- Closes the front of a toy robot's two-part body and clamps its halves together. The gears behind it must stay visible.
- Datum: gearbox output axis; x across from the middle, y up, z outward from the body's end face (mm).
- The body's end is 37 wide, from y −11.6 to 29, with side walls 1.4 thick.
- Four tabs stand out to z 3.2: 4.2 high, at x ±15.6 to ±17.1, y −5 and 22.2.
- A gear reaches z 0.6 at y 6, between x 5.1 and 6.7.
- Below, a 21.4 diameter gear turns about z −4.2, y −19.5, within 3 of the middle.
- Other models plug in 3.26 ribbed pins at (±14.3, 8) and (±14.3, 3.3), and a hexagonal shaft, 4.3 across flats, at (0, 8.2).
- Pins are pushed in with about 50 N. No tools or glue.
- 200,000 a year.

To show the gears, I mould the cover in clear ABS from a polished cavity. It is a shallow tray, 3.2 mm deep with 1.2 mm walls. Its 2 mm hollow clears the gear that reaches 0.6 mm out of the body.

Four windows take the tabs. Each is 4.14 mm high for a 4.2 mm tab, so it grips by the tab's edges. Its outer side sits 0.03 mm inside the tab's face, which bends the tab inward a little and draws the two halves together.

The lower edge has a notch 8 mm wide and 4.6 mm high, because the gear below would otherwise touch it. The top edge is notched too, 9 mm deep.

The pin holes run through bosses 5.8 mm long, joined in pairs because the holes stand only 4.7 mm apart. Between each pair and the side wall, a gap only 0.3 mm wide and 2 mm deep would be left, and the steel blade that moulds it would soon bend or break. So I fill this gap from the floor down to z 0, between y 1.5 and 9.8; the steel beside it is about 1 mm thick or more. From hole to outside the plastic is then 2.6 mm thick, against the walls' 1.2 mm, so the side may show a faint sink mark there. A hexagonal socket, 4.4 mm across flats, takes the shaft. All holes go right through, so pins from both mould halves can meet.

CAD program (CadQuery, mm):

```python
"""Front cover."""

import math

import cadquery as cq

PITCH = 15
HOLE = 3.2
TIGHT = 0.06  # interference of a tab in its window's height; a pin has the same over its ribs
SMALL_TIGHT = 0.03  # the same at a tab's outer face
PLAY = 0.2  # room at a tab's inner face, toward which it bends
LEAD = 0.3  # lead-in chamfers
WALL = 1.2
DRAFT = 1
HALF = 18.5  # half the body's width
FORK_RISE = 14.5
HEX_FLATS = 4.3
OUTPUT_RISE = 19.5
TORSO_FLOOR = -11.6
TORSO_TOP = 29
PLATE = 1.4
FORK_HOLE = (PITCH, FORK_RISE - OUTPUT_RISE)
TABS = [FORK_HOLE[1], 22.2]
TAB_W = 4.2
TAB_T = 1.5
COVER_T = 3.2
COVER_HOLES = [8, 3.3]
COVER_HOLE_Y = 14.3


def patch(x0, x1, y0, y1, margin=0):
    return (
        cq.Workplane("XY")
        .center((x0 + x1) / 2, (y0 + y1) / 2)
        .rect(abs(x1 - x0) + 2 * margin, abs(y1 - y0) + 2 * margin)
    )


def turned(*points):
    """A solid of revolution about z through (radius, z) points."""
    return cq.Workplane("XZ").polyline(points).close().revolve(360, (0, 0, 0), (0, 1, 0))


def bore(d, z0, z1):
    """The room of a hole that is entered at z0, with a lead-in at each open end."""
    r, way = d / 2, 1 if z1 > z0 else -1
    return turned(
        (0, z0), (r + LEAD, z0), (r, z0 + way * LEAD),
        (r, z1 - way * LEAD), (r + LEAD, z1), (0, z1),
    )


def hex_mouth(flats):
    """The radius at which the lead-in of a hexagonal hole begins."""
    return 0.6 * flats + 0.05


def hex_bore(flats, z0, z1):
    """The room of a hexagonal hole, whose lead-in breaks the flats."""
    way, mouth = 1 if z1 > z0 else -1, hex_mouth(flats)
    depth = mouth - 0.45 * flats
    room = (
        cq.Workplane("XY", origin=(0, 0, min(z0, z1)))
        .polygon(6, flats / math.cos(math.radians(30)))
        .extrude(abs(z1 - z0))
    )
    for z, inward in [(z0, way), (z1, -way)]:
        room = room.union(
            turned((0, z), (mouth, z), (mouth - depth, z + inward * depth), (0, z + inward * depth))
        )
    return room


def drafted(sketch, z, height):
    """The sketch at z, extruded up by height (down, if negative) and narrowing by the mould's draft."""
    solid = sketch.extrude(abs(height), taper=DRAFT)
    if height < 0:
        solid = solid.mirror("XY")
    return solid.translate((0, 0, z))


notch_top = 8.6
notch_bottom = 6.2
notch_depth = 9
socket_y = 8.2
socket_depth = 5

floor, low = COVER_T - WALL, TORSO_FLOOR
right = [
    (3.2, low + 4.6),
    (4, low),
    (HALF, low),
    (HALF, TORSO_TOP),
    (notch_top, TORSO_TOP),
    (notch_bottom, TORSO_TOP - notch_depth),
]
left = [(-x, y) for x, y in reversed(right)]
outline = cq.Sketch().polygon(right + left + right[:1]).vertices().fillet(1.6).reset()
hollow = outline.copy().wires().offset(-WALL, mode="i").reset()

tray = drafted(cq.Workplane("XY").placeSketch(outline), 0, COVER_T)
tray = tray.faces(">Z").edges().chamfer(0.6)
tray = tray.cut(cq.Workplane("XY").placeSketch(hollow).extrude(floor))

for side in (-1, 1):
    edge = HALF - PLATE
    for y in TABS:
        tray = tray.union(
            patch(
                side * (edge - TAB_T - PLAY - WALL), side * (HALF - 1),
                y - TAB_W / 2 - WALL, y + TAB_W / 2 + WALL,
            ).extrude(floor)
        )
        # The window grips the tab by its edges, and bends it inward a little, which draws the halves together
        window = (
            side * (edge - TAB_T - PLAY), side * (edge - SMALL_TIGHT),
            y - (TAB_W - TIGHT) / 2, y + (TAB_W - TIGHT) / 2,
        )
        tray = tray.cut(patch(*window).extrude(COVER_T))
        mouth = patch(*window, margin=LEAD * math.tan(math.radians(40)))
        tray = tray.cut(mouth.extrude(LEAD, taper=40))

    sockets = [(side * COVER_HOLE_Y, y) for y in COVER_HOLES]
    oval = (
        cq.Workplane("XY")
        .center(side * COVER_HOLE_Y, sum(COVER_HOLES) / 2)
        .slot2D(COVER_HOLES[0] - COVER_HOLES[1] + 2 * 2.7, 2 * 2.7, 90)
    )
    tray = tray.union(drafted(oval, floor, -floor - 2.6))
    # The gap between the pair and the side wall is filled, as it is too narrow for the mould's steel
    filling = patch(side * COVER_HOLE_Y, side * (HALF - 1), COVER_HOLES[1] - 1.8, COVER_HOLES[0] + 1.8)
    tray = tray.union(drafted(filling, floor, -floor))
    for x, y in sockets:
        tray = tray.cut(bore(HOLE, COVER_T, -2.6).translate((x, y, 0)))

boss = cq.Workplane("XY").center(0, socket_y).circle(3.6)
tray = tray.union(drafted(boss, floor, -(socket_depth - WALL)))
tray = tray.cut(hex_bore(HEX_FLATS + 0.1, COVER_T, COVER_T - socket_depth).translate((0, socket_y, 0)))
tray = tray.cut(cq.Workplane("XY", origin=(0, socket_y, COVER_T - 0.6)).circle(2.8).extrude(0.6))

result = tray
```
